Lower half of the body and arms of a 1.4 kg camera quadcopter. Datum in mm: z = 0 at the joint with the upper half, x = y = 0 midway between the rotors, nose toward -y.

- Upper half: body 88 wide, motor pods 39 across.
- Motors at (±171, ±133.6), feet at z = -6, M3 threads in crossed pairs 16 and 19 apart. Thrust up to 9 N each.
- Lamp cover under each motor: 28 across, outer face at z = -12.
- Leg hinges: screws at (±38.5, ±25.5), seats at z = -2.2; 14 N per leg.
- Battery: 62 wide, underside z = -19.5, enters from the rear to y = -36.5.
- Camera mount, 0.15 kg, under z = -22: hooks at (±11.5, -61.5) and (±9.3, -41.5), sliding 3 rearward. Its latch, 7 x 2.4, enters the floor at (0, -20.3); the main board's contact block, 13 x 6, stands through it at (0, -58).
- Boards: main at z = -14 on (±25, -44), (±24, -68); downward sensors at z = -24.5 on (±22.5, 33), (0, 50.5).
- Tray: (±35.5, ±35), z = -9.
- Nose panel: closes the front at y = -89.5, its seam leaning 18° forward below the joint; 2 mm lugs at (±33, -79) rest on z = -2.
- Speed controller in each arm: 44 x 17, centred 107.5 from the motor, z = -6.1.
- Aerials work inside. Press limit 250 tonnes; 100,000 a year.

Stiff arms and working aerials point to glass-filled nylon rather than metal or carbon. Body and arms cover about 320 cm², some 165 tonnes at 50 MPa, so they are moulded in one piece.

- Walls are 2 mm. Each arm is a trough that the upper half closes to a box. Screws come from below in drafted wells, two beside each motor.
- A tapered lip, 1.2 mm high, finds the upper half. It stops short of the pods, where shrinkage differs most, and the screw holes there are 0.4 mm wider.
- Each motor stands on a 2 mm floor over a ring wall. The room below takes the lamp and gives access to the motor's screws.
- Two ribs, 1.2 mm wide at the top, carry the battery over its whole way.
- The floor bulges to z = -33.5 to house the sensors, with openings for them and for cooling air.
- Leg hinges sit in pockets with 1.6 mm walls, and their screws go into tall bosses.

The model, in build123d:

```python
"""Lower shell."""

import functools
import math
from build123d import *

WALL = 2
MID_WALL = 1.05
DRAFT = 2
GAP = 0.15  # between covers
LIP_HIGH, LIP_LAND = 1.2, 0.5
HULL_HALF, HULL_TOP, HULL_BOTTOM = 44, 13.5, -22
HULL_TOP_R, HULL_BOTTOM_R = 13.5, 17
HULL_FRONT, HULL_REAR = -71, 80  # the straight part
NOSE_LONG, TAIL_LONG, END_R = 26, 22, 12.5
NOSE_DROP = 1
NOSE_SEAM, CHIN_LEAN = -89.5, 18
BELLY_Z = -33.5
BELLY_ROWS = [(-17, 30, 70, 80, 8), (BELLY_Z, 33, 61, 53, 5.5)]  # z, middle, width, length, corner
VENT_Y, VENT_PITCH, VENT_LONG, VENT_WIDE = 2.5, 19, 13, 2
FLOW_AT = (0, 19)
SONAR_Y, SONAR_X, SONAR_D, SONAR_HIGH = 43, 14, 10, 7
SONAR_PANEL, SONAR_RING = (45, 13), 1.2
MOTOR_X, MOTOR_Y = 171, 133.6
ARM_ANGLE = 33.6
CORNERS = [(-1, -1), (1, -1), (1, 1), (-1, 1)]
ARM_TOP, POD_BOTTOM, POD_D = 7.5, -12, 39
ARM_NECK, ARM_ROOT, ARM_LONG = 22, 25.5, 135
ARM_TOP_R, ARM_BOTTOM_R, ROOT_BLEND = 4, 6, 3
STRIP_AT = -100.5
STRIP_LONG = 53
STRIP_WIDE = 6
RECESS_DEEP = 0.8
ARM_SCREWS = [(-136, 0), (-79, 0)]
POD_SCREWS = [(-21, -7.4), (-21, 7.4)]  # they close the arm to a box at the motor
POD_FLOAT = 0.2  # further play a side round these screws, as the two shells shrink differently
ARM_RIBS, RIB = [(-62, 0), (-40, 0)], 1.3
FERRITE_AT, FERRITE_Z, FERRITE_SIZE = (-147, 4.2), -3.2, (7, 12, 7)  # bore, outside, length
MOTOR_SEAT = -6
MOTOR_HOLES = [(8, 45), (9.5, 135), (8, 225), (9.5, 315)]  # the 16 x 19 M3 motor foot
LAMP_ROOF = MOTOR_SEAT - WALL
LAMP_ROOM_D, DOME_FLANGE_D, DOME_WALL = 25.8, 28, 1.2
DOME_SCREWS = [(0, 10), (0, -10)]
LAMP_SCREW = (10, 0)
LAMP_SLOT_AT, LAMP_SLOT = -12.5, (8, 4.4)  # the way for the lamp's leads
BOSS_D, PILOT_D, CLEAR_D = 4.5, 1.6, 2.3  # for 2 mm forming screws
WELL_D, WELL_BOSS_D = 4.4, 7
SMALL_BOSS_D = 3.6
SMALL_PILOT_D = 1.25
TAIL_SCREWS = [(-37, 74), (37, 74)]
NOSE_SCREWS = [(-33, -79), (33, -79)]
NOSE_LUG = 2
MAIN_Y = -60
MAIN_Z = -14
MAIN_HOLES = [(-25, 16), (25, 16), (-24, -8), (24, -8)]
FLAT_CABLE_X = 17.5
CABLE_GROOVE = (9, 0.6)
ESC_AT = -107.5
ESC_Z = -6.1
ESC_HOLES = [(-19, -5.3), (19, -5.3)]
BELLY_BOARD_Y = 32
BELLY_BOARD_Z = -24.5
BELLY_HOLES = [(-22.5, 1), (22.5, 1), (0, 18.5)]
TRAY_LOW = -9
TRAY_SCREWS = [(x * 35.5, y * 35) for x, y in CORNERS]
PACK_LOW = -19.5
PACK_FRONT = -36.5
RAIL_X = 26.7
HINGE_X = 40.5
HINGE_SCREW_Y = 25.5
HINGE_BOSS_TOP = 4
LUG_OFFSET, HINGE_SCREW_D = 2, 2.5  # inboard of the axis
POCKET_X, POCKET_HALF, POCKET_ROOF, POCKET_DRAFT = 34.7, 28.4, -2.2, 1
BALL_Y = -59.5
YAW_Y = 8
HOOKS = [(x * (9.3 if y > 0 else 11.5), y * 10) for x, y in CORNERS]
HOOK_WIDE, HOOK_POST, HOOK_SLIDE, HOOK_PLAY = 5, 2.6, 3, 0.2
LOCK_WIDE = 7
LOCK_Y = 31.2
LOCK_LONG = 2.4
CONTACT_Y = -6.5
HEADER_SIZE = (13, 6, 9.3)
CUT = Mode.SUBTRACT


def tan(degrees):
    return math.tan(math.radians(degrees))


def polar(radius, degrees):
    return radius * math.cos(math.radians(degrees)), radius * math.sin(math.radians(degrees))


ARMS = [Pos(x * MOTOR_X, y * MOTOR_Y) * Rot(0, 0, y * (90 - x * (90 - ARM_ANGLE))) for x, y in CORNERS]
MOTOR_SCREWS = [polar(*hole) for hole in MOTOR_HOLES]
SIDEWAYS = Plane.YZ


class Turned(BasePartObject):
    """A body turned about z from (radius, z) corners; a third number rounds its corner."""

    def __init__(self, *corners, mode=Mode.ADD):
        outline = Face(Wire.make_polygon([(r, 0, z) for r, z, *_ in corners]))
        for r, z, blend in (corner for corner in corners if any(corner[2:])):
            outline = outline.fillet_2d(blend, outline.vertices().sort_by_distance((r, 0, z))[:1])
        super().__init__(Solid.revolve(outline, 360, Axis.Z), mode=mode)


class Peg(Turned):
    """A boss or a core pin: d across at the level `root`, and drafted toward the level `tip`."""

    def __init__(self, d, root, tip, draft=0.0, corner=0.0, mode=Mode.ADD):
        super().__init__((0, root), (d / 2, root), (d / 2 - abs(tip - root) * tan(draft), tip, corner), (0, tip), mode=mode)


class Pad(BasePartObject):
    """A rib, block or pocket: wide by long at the level `root`, and drafted toward the level `tip`."""

    def __init__(self, wide, long, root, tip, draft=0.0, corner=0.0, mode=Mode.ADD):
        with BuildPart() as pad:
            with BuildSketch(Plane((0, 0, root), (1, 0, 0), (0, 0, tip - root))):
                RectangleRounded(wide, long, corner) if corner else Rectangle(wide, long)
            extrude(amount=abs(tip - root), taper=draft)
        super().__init__(pad.part, mode=mode)


def on_arms(*spots):
    return [arm * Pos(*spot) for arm in ARMS for spot in spots]


def shifted(spots, x=0.0, y=0.0):
    return [(u + x, v + y) for u, v in spots]


def hull_section(y, inset, drop=0.0):
    half, top, low = HULL_HALF - inset, HULL_TOP - inset, HULL_BOTTOM + inset
    right = [(half + low * tan(DRAFT), low), (half, 0), (half - top * tan(DRAFT), top)]
    with BuildSketch(Plane((0, y, -drop), (1, 0, 0), (0, -1, 0))) as section:
        Polygon(*right, *[(-x, z) for x, z in right[::-1]], align=None)
        fillet(section.vertices().group_by(Axis.Y)[-1], HULL_TOP_R - inset)
        fillet(section.vertices().group_by(Axis.Y)[0], HULL_BOTTOM_R - inset)
    return section.sketch


@functools.cache
def hull_end(way, inset):
    """The pillow that closes the hull at the tail (way 1) or the nose (way -1)."""
    start, long, drop = (HULL_REAR, TAIL_LONG, 0) if way > 0 else (HULL_FRONT, NOSE_LONG, NOSE_DROP)
    turns = [polar(1, angle) for angle in range(0, 91, 15)]
    with BuildPart() as end:
        loft([hull_section(start + way * (long - inset) * s, END_R - (END_R - inset) * c, drop * s * s) for c, s in turns])
    return end.part


@functools.cache
def hull(inset):
    with BuildPart() as body:
        extrude(hull_section(HULL_FRONT, inset), HULL_REAR - HULL_FRONT + 5, dir=(0, 1, 0))
        add(hull_end(-1, inset))
    return body.part


def arm_plan(inset):
    with BuildSketch() as plan:
        Polygon((0, ARM_NECK / 2), (-ARM_LONG, ARM_ROOT / 2), (-ARM_LONG - 42, ARM_ROOT / 2 + 8), (-ARM_LONG - 42, -ARM_ROOT / 2 - 0.5), (0, -ARM_NECK / 2), align=None)
        Circle(POD_D / 2)
        fillet(plan.vertices().filter_by(lambda v: -POD_D / 2 < v.X < -1), 16)
        fillet(plan.vertices().filter_by(lambda v: abs(v.X + ARM_LONG) < 0.1), 100)
        if inset:
            offset(amount=-inset)
    return plan.sketch.face()


def arm_half(side, inset):
    """An arm with its pod, above (side 1) or below (side -1) the seam."""
    with BuildPart() as arm:
        if side > 0:
            extrude(arm_plan(inset), ARM_TOP - inset, taper=DRAFT)
        else:
            extrude(-arm_plan(inset), -POD_BOTTOM - inset, taper=DRAFT)
        crown = arm.faces().sort_by(Axis.Z)[-1 if side > 0 else 0]
        fillet(crown.edges().sort_by(Axis.X)[1:], (ARM_TOP_R if side > 0 else ARM_BOTTOM_R) - inset)
    return arm.part


def belly(inset):
    with BuildPart() as bulge:
        for z, middle, wide, long, corner in BELLY_ROWS:
            with BuildSketch(Plane.XY.offset(z)), Locations((0, middle + 0.1 * inset)):
                RectangleRounded(wide - 2.1 * inset, long - 2.6 * inset, corner - inset)
        loft()
        if inset:
            split(bisect_by=Plane.XY.offset(BELLY_Z + inset))
        fillet(bulge.faces().sort_by(Axis.Z)[0].edges(), 3.5 - inset)
    return bulge.part


@functools.cache
def skin(side, inset=0.0):
    """Hull and arms on one side of the seam as a solid, `inset` under the outer surface."""
    arm = ARMS[1] * arm_half(side, inset)
    pair = [arm, arm.mirror(Plane.XZ)]
    with BuildPart() as body:
        add(hull(inset))
        split(bisect_by=Plane.XY, keep=Keep.TOP if side > 0 else Keep.BOTTOM)
        add(pair + [one.mirror(Plane.YZ) for one in pair])
        fillet(body.edges(Select.NEW).filter_by(lambda e: abs(e.center().Z) > 0.01), ROOT_BLEND + inset)
        if side < 0:
            add(belly(inset))
    return body.part


def seam_band(*insets):
    """The section at the seam that lies deeper than the first inset, and no deeper than the second."""
    with BuildSketch() as band:
        for inset, mode in zip(insets, (Mode.ADD, CUT)):
            add(skin(1, inset).faces().filter_by(Plane.XY).sort_by(Axis.Z)[0], mode=mode)
        with Locations((0, HULL_FRONT - 19), (0, HULL_REAR + 18)):
            Rectangle(2 * HULL_HALF + 2, 40, mode=CUT)
    return band.sketch


def beyond_nose(gap=0.0, reach=HULL_HALF + 1):
    """What lies before the seam of the nose panel, which leans forward to the chin."""
    y = NOSE_SEAM - gap
    with BuildPart() as beyond:
        with BuildSketch(SIDEWAYS):
            Polygon((y, 0), (y + reach * tan(0.6), reach), (y - reach, reach), (y - reach, -reach), (y - reach * tan(CHIN_LEAN), -reach), align=None)
        extrude(amount=reach, both=True)
    return beyond.part


def mouths():
    """What lies beyond the two open ends of the shells, whose faces are drafted from the seam."""
    y = HULL_REAR - GAP
    lean = y - 30 * tan(0.6)
    with BuildPart() as beyond:
        with BuildSketch(SIDEWAYS):
            Polygon((y, 0), (lean, -30), (y + 12, -30), (y + 12, 30), (lean, 30), align=None)
        extrude(amount=HULL_HALF + 1, both=True)
        add(beyond_nose())
    return beyond.part


def lip():
    """It leans in to find its rebate, and stops short of the pods, where the shells' lengths differ most."""
    with BuildPart() as edge:
        loft([seam_band(MID_WALL), Pos(0, 0, LIP_HIGH) * seam_band(WALL - LIP_LAND)], ruled=True)
        extrude(seam_band(WALL), LIP_HIGH, dir=(0, 0, 1), mode=CUT)
        with Locations(*ARMS):
            Pad(WELL_BOSS_D + 2 - 2 * POD_SCREWS[0][0], POD_D, -1, WALL, mode=CUT)
    return edge.part


SHELL_SCREWS = on_arms(*ARM_SCREWS, *POD_SCREWS) + [Pos(*spot) for spot in TAIL_SCREWS]
FERRITES = [arm * Pos(FERRITE_AT[0], -x * FERRITE_AT[1]) for arm, (x, _) in zip(ARMS, CORNERS)]
SCREW_WELLS = [(SHELL_SCREWS, 0), (NOSE_SCREWS, -NOSE_LUG)]  # places, top
STRIP_PLACES = on_arms((STRIP_AT, 0))
BOARD_POSTS = [(on_arms(*shifted(ESC_HOLES, ESC_AT)), ESC_Z, 4.5), (shifted(MAIN_HOLES, y=MAIN_Y), MAIN_Z, 6),
               (shifted(BELLY_HOLES, y=BELLY_BOARD_Y), BELLY_BOARD_Z, 6.5), (TRAY_SCREWS, TRAY_LOW, 6.5)]  # places, top, depth of the pilot
MOUNT_Y = BALL_Y + YAW_Y
SONARS = [(-SONAR_X, SONAR_Y), (SONAR_X, SONAR_Y)]
HINGE_SCREWS = [(x * (HINGE_X - LUG_OFFSET), y * HINGE_SCREW_Y) for x, y in CORNERS]


def leg_pockets(grow):
    with BuildPart() as pockets:
        with Locations((-POCKET_X - 10, 0), (POCKET_X + 10, 0)):
            Pad(20 + 2 * grow, 2 * (POCKET_HALF + grow) + 0.6, HULL_BOTTOM - 1, POCKET_ROOF + grow, POCKET_DRAFT, 1.5 + grow)
    return pockets.part


def cable_groove(grow):
    """The flat cable lies sunk under the pack"""
    with BuildPart() as groove, Locations((FLAT_CABLE_X, PACK_FRONT / 2 - 4, HULL_BOTTOM + WALL)):
        Pad(CABLE_GROOVE[0] + 2 * grow, 8 - PACK_FRONT + 2 * grow, 0, -CABLE_GROOVE[1] - grow, 45)
    return groove.part


def lower_fittings():
    """Motor seats, ribs, battery rails, saddles for the ferrites, posts and the walls of the leg pockets, trimmed to the middle of the wall."""
    with BuildPart() as rails:  # they carry the pack over its whole way
        with Locations((0, (PACK_FRONT + HULL_REAR) / 2)), GridLocations(2 * RAIL_X, 0, 2, 1):
            Pad(RIB - 0.1, HULL_REAR - PACK_FRONT - 2, PACK_LOW, BELLY_Z, -0.6)
        split(bisect_by=Plane((0, HULL_REAR - 4, PACK_LOW), z_dir=(0, tan(10), 1)), keep=Keep.BOTTOM)
    with BuildPart() as inside:
        with Locations(*ARMS):
            Peg(LAMP_ROOM_D + 2 * WALL, POD_BOTTOM, MOTOR_SEAT, 2)
        with Locations(*on_arms(*ARM_RIBS)):
            Pad(RIB, ARM_ROOT, POD_BOTTOM, MOTOR_SEAT, 1)
        add(rails.part)
        with Locations(*FERRITES):
            with GridLocations(FERRITE_SIZE[2] - 2, 0, 2, 1):
                Pad(RIB, 10, FERRITE_Z - 4.2, HULL_BOTTOM, -0.7)
            with Locations((0, 0, FERRITE_Z)), Locations(SIDEWAYS):
                Peg(FERRITE_SIZE[1] + 0.06, -FERRITE_SIZE[2] / 2, FERRITE_SIZE[2] / 2, mode=CUT)
        with Locations(*on_arms(*DOME_SCREWS, LAMP_SCREW)):
            Peg(SMALL_BOSS_D, MOTOR_SEAT, MOTOR_SEAT + 2.5, 1)
        for d, groups in ((WELL_BOSS_D, SCREW_WELLS), (BOSS_D - 0.3, BOARD_POSTS)):
            for spots, top, *_ in groups:
                with Locations(*spots):
                    Peg(d, top, BELLY_Z, -0.7)
        add(leg_pockets(1.6))
        add(skin(-1, MID_WALL), mode=Mode.INTERSECT)
    return inside.part


def lower_openings():
    """Leg pockets, screw holes, wells, recesses and floor openings; the hollow and the open ends are cut separately."""
    with BuildPart() as openings:
        add(leg_pockets(0))
        with Locations(*HINGE_SCREWS):
            Peg(0.8 * HINGE_SCREW_D, POCKET_ROOF, HINGE_BOSS_TOP)
        for spots, top in SCREW_WELLS:
            with Locations(*spots):
                Peg(WELL_D - 0.2, top - WALL, HULL_BOTTOM - 1, -0.7)
                Peg(CLEAR_D, top - WALL, top)
        with Locations(*on_arms(*POD_SCREWS)):
            Peg(WELL_D - 0.2 + 2 * POD_FLOAT, -WALL, POD_BOTTOM - 1, -0.7)
            Peg(CLEAR_D + 2 * POD_FLOAT, -WALL, 0)
        for spots, top, deep in BOARD_POSTS:
            with Locations(*spots):
                Peg(PILOT_D, top, top - deep)
        # pods
        with Locations(*on_arms(*DOME_SCREWS, LAMP_SCREW)):
            Peg(SMALL_PILOT_D, LAMP_ROOF, MOTOR_SEAT + 2.5)
        with Locations(*ARMS):
            Peg(LAMP_ROOM_D, POD_BOTTOM - 1, LAMP_ROOF, 2)
            Peg(DOME_FLANGE_D + 2 * GAP, POD_BOTTOM - 1, POD_BOTTOM + DOME_WALL)
            Peg(8, LAMP_ROOF, MOTOR_SEAT)
        with Locations(*on_arms(*MOTOR_SCREWS)):
            Peg(3.3, LAMP_ROOF, MOTOR_SEAT)
        with Locations(*on_arms((LAMP_SLOT_AT, 0))):
            Pad(*LAMP_SLOT, MOTOR_SEAT + 1, POD_BOTTOM + WALL + 0.2, 2, 1)
        with BuildSketch(Plane.XY.offset(POD_BOTTOM + RECESS_DEEP)), Locations(*STRIP_PLACES):
            SlotOverall(STRIP_LONG, STRIP_WIDE)
        extrude(amount=-WALL)
        # belly and gimbal seat
        with BuildSketch(Plane.XY.offset(BELLY_Z - 1)):
            with Locations((0, VENT_Y)), GridLocations(VENT_PITCH, 0, 3, 1):
                SlotOverall(VENT_LONG, VENT_WIDE)
            with Locations(*SONARS):
                Circle(SONAR_D / 2 - 0.7)
            with Locations(FLOW_AT):
                Circle(2.9)
            with Locations(*shifted(HOOKS, y=MOUNT_Y - (HOOK_POST + HOOK_SLIDE) / 2)):
                RectangleRounded(HOOK_WIDE + 2 * HOOK_PLAY, HOOK_POST + HOOK_SLIDE + 2 * HOOK_PLAY, 0.4)
            with Locations((0, MOUNT_Y + CONTACT_Y)):
                RectangleRounded(HEADER_SIZE[0] + 0.6, HEADER_SIZE[1] + 0.4, 0.5)
            with Locations((0, MOUNT_Y + LOCK_Y)):
                Rectangle(LOCK_WIDE + 1, LOCK_LONG + 2 * HOOK_PLAY)
        extrude(amount=PACK_LOW - BELLY_Z + 1)
        add(cable_groove(0))
        with Locations(*SONARS):
            Peg(SONAR_D + 0.8, BELLY_BOARD_Z - SONAR_HIGH - 0.25, BELLY_BOARD_Z)
        with BuildSketch(Plane.XY.offset(BELLY_Z)):
            with Locations((0, SONAR_Y)):
                SlotOverall(*(side + 2 * SONAR_RING for side in SONAR_PANEL))
                SlotOverall(*SONAR_PANEL, mode=CUT)
            with Locations(FLOW_AT):
                Circle(5)
        extrude(amount=RECESS_DEEP)
    return openings.part


with BuildPart() as shell:
    add(skin(-1))
    add(skin(-1, WALL), mode=CUT)
    add(lip())
    add(mouths(), mode=CUT)
    add(lower_fittings())
    with Locations(*HINGE_SCREWS):
        Peg(2 * HINGE_SCREW_D + 0.3, POCKET_ROOF, HINGE_BOSS_TOP, 1)
    add(lower_openings(), mode=CUT)

result = shell.part
```
